Two coil springs draw the plates of a vacuum valve's gate together, and each needs a seat that passes its force to the front plate. Depths count from that plate's outer face: the plate is 11 mm thick and has a 22 mm hole with a recess 28 mm wide and 2 mm deep, a 24 mm hole in the carrier follows, and the rear plate begins at 21.4 mm; the spring, 18 mm in outside diameter, must stand from 2 to 19.5 mm deep, round a 12 mm post that is fixed to the rear plate and has an 18 mm head. When the plates spread by 4 mm in all, the spring force rises from 85 to about 130 N and the head sinks towards the seat. Nothing may stand proud of the outer face, which passes close to a sealing seat; conditions are clean vacuum and baking at up to 150 °C with the valve open, or 120 °C with it shut, and the yearly number is 600.

The spring is longer than the front plate is thick, so its seat has to hang through the plate as a cup. It is turned from 304 bar, which suits clean vacuum and baking.

A rim 27.6 mm wide and 2 mm thick lies flush in the recess. The spring pushes it inward, so the cup needs no fastener. The body is 21.8 mm in diameter, to slip through the 22 mm hole, and 21 mm long, which leaves 0.4 mm to the rear plate.

The 19 mm bore gives the spring and the post's head 0.5 mm of room all round, and leaves a 1.4 mm wall. The floor is 1.5 mm thick and puts the spring's end at 19.5 mm. With 130 N acting 1.5 mm inside the wall, it bends at about 6 × (130 × 1.5/(π × 19))/1.5² = 9 MPa. A 13 mm hole in the floor lets the 12 mm post through.

The part in FreeCAD (millimetres):

```python
"""Spring cup."""

import FreeCAD as App
import Part
from FreeCAD import Vector

GAP = 0.2
CUP_D, CUP_BORE, CUP_RIM_D, CUP_RIM_T, CUP_H, CUP_FLOOR = 22, 19, 28, 2, 21, 1.5
POST_D = 12


def steps(start, *lengths):
    """A stepped round along z, from start through each (diameter, end)."""
    rounds = []
    for d, end in lengths:
        rounds.append(Part.makeCylinder(d / 2, abs(end - start), Vector(0, 0, min(start, end))))
        start = end
    return rounds[0].multiFuse(rounds[1:]).removeSplitter()


cup = steps(0, (CUP_RIM_D - 2 * GAP, -CUP_RIM_T), (CUP_D - GAP, -CUP_H))
bore = Part.makeCylinder(CUP_BORE / 2, CUP_H - CUP_FLOOR, Vector(0, 0, CUP_FLOOR - CUP_H))
hole = Part.makeCylinder((POST_D + 1) / 2, CUP_H + 2, Vector(0, 0, -CUP_H - 1))

result = cup.cut(bore).cut(hole)
Part.show(result)
```
